Needed: the pinion on a small DC motor in a toy car's steering servo, 200,000 a year. Heights are in mm from the motor's front face, on its axis.

The shaft is 1.0 mm thick, knurled to 1.05 at its end, and stops at 1.9. A bearing nose round it rises to 0.7. The pinion drives a nylon wheel 6.0 mm away: 32 teeth, module 0.3, 25° pressure angle, shifted in by 0.25 module, lying between 1.0 and 1.9. The pinion turns in a pocket 1.88 mm in radius, closed above at 2.1, and the motor is pushed into that pocket from below with the pinion already on it.

The motor runs at up to 15,000 rpm and stalls at 1.86 mN·m, in either direction. The pinion must never slip on the shaft.

Six millimetres at module 0.3 means 40 teeth together, so the pinion has 8. Shifting them out by 0.25 module matches the wheel and thickens their roots. Over the tips it is 3.1 mm, which passes through the pocket.

Slip is the main risk. The bore is 0.99 mm, so the 1.05 mm knurl bites into it. Only 0.4 mm remains between bore and tooth root; a plastic pinion that thin would creep and lose its grip, while brass holds it. The tooth load is small, 1.86 / 1.2 = 1.6 N.

The pinion is 1.1 mm long, from 0.8 to 1.9. It covers the wheel's whole face and stays 0.1 mm clear of the motor's nose.

The blank is turned and drilled from bar, the bore is reamed, and the teeth are hobbed on that bore so that they run true. A small countersink leads the shaft in.

CAD program (OpenSCAD, mm):

```openscad
// Motor pinion. Pressed on the motor's shaft; origin on its underside, 0.8 mm above the motor's front face

$fn = 96;

MODULE = 0.3;
TEETH = 8;
PRESSURE_ANGLE = 25;
SHIFT = 0.25;    // in modules: pinions shifted out
TOPPING = 0.05;  // in modules: what comes off the pinions' tips
PINION_FACE = 1.1;
PINION_BORE = 0.99;
PINION_LEAD_IN = 0.08;

FLANK_STEPS = 16;
ROOT_STEPS = 24;
eps = 0.01;

pitch_r = MODULE * TEETH / 2;
base_r = pitch_r * cos(PRESSURE_ANGLE);
root_r = pitch_r - MODULE * (1.25 - SHIFT);
tip_r = MODULE * (TEETH / 2 + 1 + SHIFT - TOPPING);
thickness = MODULE * (PI / 2 + 2 * SHIFT * tan(PRESSURE_ANGLE));
step = 360 / TEETH;

function polar(radius, degrees) = radius * [cos(degrees), sin(degrees)];

function roll(radius) = acos(min(base_r / radius, 1));

// Half of a tooth's width at a radius, in degrees
function half_width(radius) =
    (thickness / (2 * pitch_r) + tan(PRESSURE_ANGLE) - tan(roll(radius))) * 180 / PI
    - PRESSURE_ANGLE + roll(radius);

// Below the foot the gap is a full round, tangent to both flanks, so that the root has no notch
function foot_radius(r, rounds = 20) =
    rounds == 0 ? r :
    let (
        gap = step / 2 - half_width(r),
        half_gap = r * sin(gap),
        slant = gap + roll(r)
    )
    foot_radius(norm([half_gap, root_r + half_gap * (1 - sin(slant)) / cos(slant)]), rounds - 1);

// Involute spur teeth, the first of them so many pitches from +X
module gear_outline(first = 0) {
    foot_r = foot_radius(pitch_r);
    gap = step / 2 - half_width(foot_r);
    slant = gap + roll(foot_r);
    round_r = foot_r * sin(gap) / cos(slant);

    tip_roll = roll(tip_r);
    flank = [for (i = [0 : FLANK_STEPS]) base_r / cos(tip_roll * i / FLANK_STEPS)];

    polygon([
        for (k = [0 : TEETH - 1])
            let (at = (first + k) * step, middle = at + step / 2)
            each concat(
                [for (r = flank) polar(r, at - half_width(r))],
                [for (i = [FLANK_STEPS : -1 : 0]) polar(flank[i], at + half_width(flank[i]))],
                [for (i = [0 : ROOT_STEPS])
                    let (turn = (90 - slant) * (2 * i / ROOT_STEPS - 1))
                    polar(root_r + round_r, middle) - polar(round_r, middle - turn)]
            )
    ]);
}

// A gap faces -X
module pinion_outline() {
    gear_outline(first = (TEETH + 1) % 2 / 2);
}

difference() {
    linear_extrude(PINION_FACE) pinion_outline();

    translate([0, 0, -eps])
        cylinder(h = PINION_FACE + 2 * eps, r = PINION_BORE / 2);
    translate([0, 0, -eps])
        cylinder(h = PINION_LEAD_IN + eps, r1 = PINION_BORE / 2 + PINION_LEAD_IN + eps, r2 = PINION_BORE / 2);
}
```
